Ten rollers, 1.5 mm in diameter and 1.4 mm long, must keep their spacing between the rail and carriage of a miniature guide, leaning alternately 45° one way and the other. The part that spaces them runs in a gap 0.7 mm wide and 4.3 mm high, with the rollers' centres 2.5 mm above its floor, and must hold them captive while the guide is put together. It moves 7.75 mm each way relative to the carriage, whose raceway is 48.8 mm long between end plates. Only rolling drag loads it in use. The guide works in clean-room air with a thin film of grease, and 600 of these parts are needed a year.

The spacer must be thin, yet grip each roller so that it can't drop out. Brass C260 is ductile enough to be staked over a roller without cracking. The strip is laser-cut, and the pockets are then plunged at both 45° leans.

At 0.46 mm thick it has 0.12 mm on each side in the gap. It is 3.3 mm high, and 30.2 mm long. With 15.5 mm of total movement in a 48.8 mm raceway, that leaves 1.55 mm for creep at each end.

Pockets are 1.6 mm in diameter and 1.5 mm deep, so a roller has 0.1 mm of play both ways and turns freely. A 3 mm pitch leaves 1.4 mm of brass between neighbours. Each pocket has a floor on one side, and on the other a lip staked in to 1.2 mm. Between them the roller stays captive.

The part in CadQuery (millimetres):

```python
"""Cage, drawn as staked; it is cut with mouth = CAGE_POCKET_D, so that the rollers can go in.

It lies flat here, with the origin midway along the line of the rollers' centres: x runs along the guide, y up and z across the gap.
"""

import cadquery as cq

ROLLER_PITCH = 3
ROLLERS = 10
ROLLER_ROW = [((n - (ROLLERS - 1) / 2) * ROLLER_PITCH, 45 * (-1) ** n) for n in range(ROLLERS)]  # place and lean
CAGE_L, CAGE_H, CAGE_T, CAGE_R = 30.2, 3.3, 0.46, 0.3
CAGE_POCKET_D, CAGE_POCKET_L, CAGE_MOUTH_D = 1.6, 1.5, 1.2  # a roller is captive between its pocket's floor and a staked lip


def cage_strip():
    return cq.Workplane("XY").box(CAGE_L, CAGE_H, CAGE_T).edges("|Z").fillet(CAGE_R)


mouth = CAGE_MOUTH_D

pocket = (
    cq.Workplane("XY")
    .cylinder(CAGE_POCKET_L, CAGE_POCKET_D / 2)
    .union(cq.Workplane("XY").circle(mouth / 2).extrude(CAGE_H))
)

cage = cage_strip()
for x, lean in ROLLER_ROW:
    cage = cage.cut(pocket.rotate((0, 0, 0), (1, 0, 0), -lean).translate((x, 0, 0)))

result = cage
```
